One end of a machine slide needs a fixed lid against chips and cutting oil, 100 a year. All lengths run from the middle of the stroke toward this end; heights are from the ball screw's axis.

The bed is 272 mm wide over two side walls, each 11 mm thick at the top, and ends at 229 mm. From 175 mm outward the walls are cut down to a ledge at 53 mm; before that they stand at 56 mm. The walls can be tapped wherever you like. Beyond the bed a sheet end cap of the same width carries on to 266 mm, with its top edge also at 53 mm.

A sliding cover with a rubber wiper runs over the lid at a height of 56 mm. It reaches to 235 mm at mid-stroke and moves 35 mm each way. A 4 mm stud under it, 122 mm from the centre line, must be stopped by the lid at the end of that travel; its outer side stands at 140 mm at mid-stroke. The lid must come off for service without removing the cover.

A flat 3 mm sheet of DC01 brings the top from the ledge at 53 mm up to 56 mm, flush with the walls, so the wiper crosses no step. It is laser-cut to 91 x 272 mm: the inner edge lies at 175 mm, where the stud meets it after 35 mm, and the outer edge ends flush with the end cap at 266 mm. At full travel the wiper runs 4 mm past that edge.

Access decides where the screws go. When the cover is pushed away, its wiper stands at 200 mm, and the bed ends at 229 mm. The four M3 screws therefore sit at 213 and 223 mm, 130.5 mm from the centre line, over the side walls. Their heads are countersunk so that nothing catches the wiper. The part that overhangs the bed rests on the end cap. A 40 µm coat of paint protects the sheet.

CAD program (OpenSCAD, mm):

```openscad
// Y front lid. Its end of the slide lies toward minus x, so the brief's lengths appear here with a minus sign.

$fn = 96;
eps = 0.01;

CLEAR_3 = 3.4;
SLIDE_X = 697;
WALL_TOP = 56;
LID_T = 3;
LID_SINK = 6.8;
half = 136;
lid_from = 175;
lid_screws = [213, 223];
END_CAP_X = 431;

end = -1;
to = END_CAP_X - SLIDE_X;

// A box between the two values of each of x, y and z.
module block(x, y, z) {
    translate([min(x), min(y), min(z)])
        cube([abs(x[1] - x[0]), abs(y[1] - y[0]), abs(z[1] - z[0])]);
}

// A 90 degree countersunk hole, down from the origin through the lid.
module countersunk_hole() {
    sink_depth = (LID_SINK - CLEAR_3) / 2;
    translate([0, 0, -LID_T - eps])
        cylinder(h = LID_T + 2 * eps, d = CLEAR_3);
    translate([0, 0, -sink_depth])
        cylinder(h = sink_depth + eps, r1 = CLEAR_3 / 2, r2 = LID_SINK / 2 + eps);
}

difference() {
    block([end * lid_from, to], [-half, half], [WALL_TOP - LID_T, WALL_TOP]);
    for (x = lid_screws, side = [-1, 1])
        translate([end * x, side * (half - 5.5), WALL_TOP])
            countersunk_hole();
}
```
